- Holds a guide roller at a corner of a tracked duct robot, so that the duct's wall meets the roller and not the track.
- It sits on a flat, upright side plate with three M3 threads in a row, 24 mm apart and 29 mm above the floor.
- The roller's axis is upright, 18 mm out from the plate and 56 mm along from the middle thread. On the robot's right this is toward the nose; the same piece serves the left rear.
- Roller: 20 mm across. Its spacer stands 23 mm above the floor, and an M4 screw comes down through it.
- Track shoes pass 35 to 49 mm along from the middle thread at the right front, and 43 to 57 at the left rear. They stand out 3.5 mm from the plate.
- The wall pushes the roller inward with up to 400 N, 29.5 mm above the floor.
- Wet and greasy; 400 a year.

The push arrives beyond the last screw, so the bracket is a cantilever lying flat: a horn that resists in its own plane, where sheet is stiff. One bend joins it to an upright leg, 58 by 14 mm, with the three screw holes.

I cut it from 3 mm 304. That thickness holds about four turns of M4 for the roller's screw, with a thin nut below to lock it. At the neck the horn is 14.6 mm wide. There 400 N × 27 mm gives about 100 MPa, and the twist from the roller's height raises the combined stress to about 150, still below yield.

The inner edge starts 9 mm from the plate, and comes no nearer than 6 where the shoes pass, which leaves them 2.5 mm. The outer edge and tip stay 3.5 mm inside the roller's rim, so the wall touches only the roller. The screw holes lie close to the bend and are drilled after it, to stay round.

The part in CadQuery (millimetres):

```python
"""Roller bracket A. Its origin lies on the side plate's face, below the middle thread and 20 mm above the floor; x points out from the plate, and the horn along +y."""

import cadquery as cq

CLEAR = {3: 3.4, 4: 4.5, 5: 5.5, 8: 9}  # clearance holes
BRACKET_T, BRACKET_Z, BRACKET_H, BRACKET_L = 3, 20, 14, 58
BRACKET_PITCH = 24
BRACKET_SCREW_Z = 29
ROLLER_OUT, ROLLER_AHEAD = 18, 56


def outline(corners):
    """A polygon; a third number rounds that corner."""
    points = [c[:2] for c in corners]
    sketch = cq.Sketch().polygon(points + points[:1])
    for x, y, r in (c for c in corners if len(c) > 2):
        sketch = sketch.reset().vertices(cq.selectors.NearestToPointSelector((x, y, 0))).fillet(r)
    return sketch.reset()


def angle_section(t, r, leg, foot):
    """An L of sheet whose outer corner is the plane's origin."""
    return outline([(0, 0, r + t), (foot, 0), (foot, t), (t, t, r), (t, leg), (0, leg)])


HORN_ROOT, HORN_OUT, HORN_TIP = 2 * BRACKET_T, ROLLER_OUT + 6.5, ROLLER_AHEAD + 6.5
HORN = [(HORN_ROOT, -BRACKET_L / 2), (10, -BRACKET_L / 2, 3), (HORN_OUT, BRACKET_L / 2 + 4, 40), (HORN_OUT, HORN_TIP, 6), (13, HORN_TIP, 5),
        (6, ROLLER_AHEAD - 6, 2), (6, ROLLER_AHEAD - 13, 2), (9, ROLLER_AHEAD - 16, 3), (9, BRACKET_L / 2, 2), (HORN_ROOT, BRACKET_L / 2)]
BRACKET_HOLES = [(k * BRACKET_PITCH, BRACKET_SCREW_Z - BRACKET_Z) for k in (-1, 0, 1)]

horn = cq.Workplane("XY").placeSketch(outline(HORN)).extrude(BRACKET_T)
roller_hole = cq.Workplane("XY").center(ROLLER_OUT, ROLLER_AHEAD).circle(2).extrude(BRACKET_T)
screw_holes = cq.Workplane("YZ").pushPoints(BRACKET_HOLES).circle(CLEAR[3] / 2).extrude(BRACKET_T)

bracket = (
    cq.Workplane("XZ")
    .placeSketch(angle_section(BRACKET_T, BRACKET_T, BRACKET_H, HORN_ROOT + 1))
    .extrude(BRACKET_L / 2, both=True)
    .union(horn)
    .edges("|X").edges(">Z").fillet(2)
    .cut(roller_hole)
    .cut(screw_holes)
)

result = bracket
```
